- The knob a parent slides to set a toy to off, Chinese or English.
- Datum: a plane 0.15 mm behind the inner end of the shirt's slot, distances forward.
- Slot: 20.1 × 9.5 mm at the datum, narrowing forward by 1° a side. The knob comes out through a buckle whose front is 10.5 mm ahead.
- Behind it sits a slide switch: three positions 4 mm apart, held by its own detent at about 2 N. Its lever is 3 mm square and ends 4.6 mm ahead of the datum; the switch body starts 1.4 mm behind it.
- The knob moves the lever, and the switch's stops set the end positions.
- The knob must not come out through the slot, and the slot should stay covered.
- 60,000 a year.

The knob is 11 × 8.4 mm, so 8 mm of travel leaves about half a millimetre at each end of the slot and the switch's own stops decide the positions. It is 13.3 mm tall and stands 2.8 mm out of the buckle. Six small dots and a rounded edge give a finger grip.

A flange behind the slot keeps it in. At 28.6 × 10.8 mm it laps the slot above and below. With the knob at either end, 4 mm off the middle, it reaches 14.3 − 4 = 10.3 mm to the far side and laps the slot's end, at 10.1 mm, by 0.2 mm; a length of 27.6 mm would leave a gap of 0.3 mm there. It is 1.2 mm thick and leaves 0.2 mm to the switch.

The lever presses into a 2.94 mm square hole, so no fastener is needed. ABS holds that fit. Beyond the lever the hole narrows and runs on, with an oval core on each side of it. These keep the tall knob from being a solid lump that would sink, and leave 2.2 mm under the top.

The model, in CadQuery:

```python
"""Slider. Drawn with z toward the front, from its flange's face."""

import math
import cadquery as cq

DRAFT = 1.0  # degrees a side, on the knob and the narrow end of its square hole
TAB_T = 1.2
PRESS = 0.06
KNOB = (11, 8.4)
SLIDE_TRAVEL = 8
KNOB_Y = -68.3
SLIDE_Y = -55
LEVER = 3
LEVER_H = 6


def bar(w, h, z0, z1, draft=DRAFT):
    """A rib along z that is w x h at z0 and widens by draft toward z1."""
    more = 2 * abs(z1 - z0) * math.tan(math.radians(draft))
    return (
        cq.Workplane("XY", origin=(0, 0, z0))
        .rect(w, h)
        .workplane(offset=z1 - z0)
        .rect(w + more, h + more)
        .loft(ruled=True)
    )


def oval(a, b, z0, z1, draft=1.0):
    """An elliptic rod with the half axes a and b at z0."""
    more = abs(z1 - z0) * math.tan(math.radians(draft))
    return (
        cq.Workplane("XY", origin=(0, 0, z0))
        .ellipse(a, b)
        .workplane(offset=z1 - z0)
        .ellipse(a + more, b + more)
        .loft(ruled=True)
    )


tip = SLIDE_Y - KNOB_Y

# covers the slot's far end with the knob at either end
flange = (
    cq.Workplane("XY")
    .rect(KNOB[0] + 2 * SLIDE_TRAVEL + 1.6, KNOB[1] + 2.4)
    .extrude(-TAB_T)
    .edges("|Z")
    .fillet(4)
)

knob = (
    cq.Workplane("XY")
    .slot2D(*KNOB)
    .extrude(tip, taper=DRAFT)
    .faces(">Z")
    .edges()
    .fillet(1.2)
)

grips = (
    cq.Workplane("XY", origin=(0, 0, tip - 0.25))
    .rarray(2.2, 2.2, 3, 2)
    .sphere(0.7, direct=(0, -1, 0))
)

slider = (
    flange.union(knob)
    .union(grips)
    .cut(bar(LEVER - PRESS, LEVER - PRESS, -TAB_T - 1, LEVER_H, 0))
    .cut(bar(LEVER - 0.3, LEVER - 0.3, LEVER_H, tip - 2.2, -DRAFT))
)
for s in (1, -1):
    slider = slider.cut(oval(0.8, 1.6, -TAB_T - 1, tip - 2.2, -0.8).translate((s * 3.4, 0, 0)))

result = slider
```
